Please draw a cover for a position sensor on the end of a hydraulic cylinder. It keeps knocks and drips off the sensor's head and its wiring; oil pressure is sealed elsewhere.

All sizes are from the cylinder's axis and flat end face. The sensor's head sits on the axis, 58 mm high and 44 mm across, with a hexagon 46 mm across flats at its foot. Its wires leave the underside of the head, 35 mm from the end face, turn back into a 12 mm hole in that face, 42 mm below the axis, and need about 20 mm of free room below the head. Four M6 threads, 14 mm deep, lie on a 140 mm circle at 45° to the vertical. Larger screw heads begin at 107 mm radius.

Indoor machine room, removed by hand for service. 60 a year.

A deep round cup with a flange is a natural sand casting, and 60 a year doesn't justify a die. Aluminium A356 casts well at a 6 mm wall and keeps the cap light to lift off.

The mouth is 110 mm across, so it clears the wire hole, whose far edge is 48 mm from the axis. Inside depth is 82 mm, which clears the end of the sensor by 24 mm. Where the wires come out, the wall leaves them nearly 32 mm below the head to turn.

Inside and outside both taper by 3 mm in radius towards the closed end, about 2°, so that pattern and core draw cleanly. The foot of the wall and the outer crown are rounded.

The flange is 156 mm across and 10 mm thick, well inside the neighbouring screw heads. Only it is turned, to sit flat. Four 6.6 mm holes take M6 × 20 screws, which then enter their threads by 10 mm.

The part in CadQuery (millimetres):

```python
"""Indicator cap."""

import cadquery as cq

CAP_D, CAP_L, CAP_FLANGE_D, CAP_FLANGE_T, CAP_SCREW_R = 118, 88, 156, 10, 70

r, rim = CAP_D / 2, CAP_FLANGE_D / 2
cap_profile = [
    (r - 4, 0),
    (rim, 0),
    (rim, CAP_FLANGE_T),
    (r + 2, CAP_FLANGE_T),
    (r - 1, CAP_L),
    (0, CAP_L),
    (0, CAP_L - 6),
    (r - 7, CAP_L - 6),
]

cap = cq.Workplane("XY").polyline(cap_profile).close().revolve(360, (0, 0, 0), (0, 1, 0))

# Inside corner and flange root, then the top edge
cap = cap.edges(cq.selectors.RadiusNthSelector(0) + cq.selectors.RadiusNthSelector(3)).fillet(3)
cap = cap.faces(">Y").edges().fillet(6)

cap_holes = (
    cq.Workplane("XZ")
    .polarArray(CAP_SCREW_R, 45, 360, 4)
    .circle(6.6 / 2)
    .extrude(-CAP_FLANGE_T)
)

result = cap.cut(cap_holes)
```
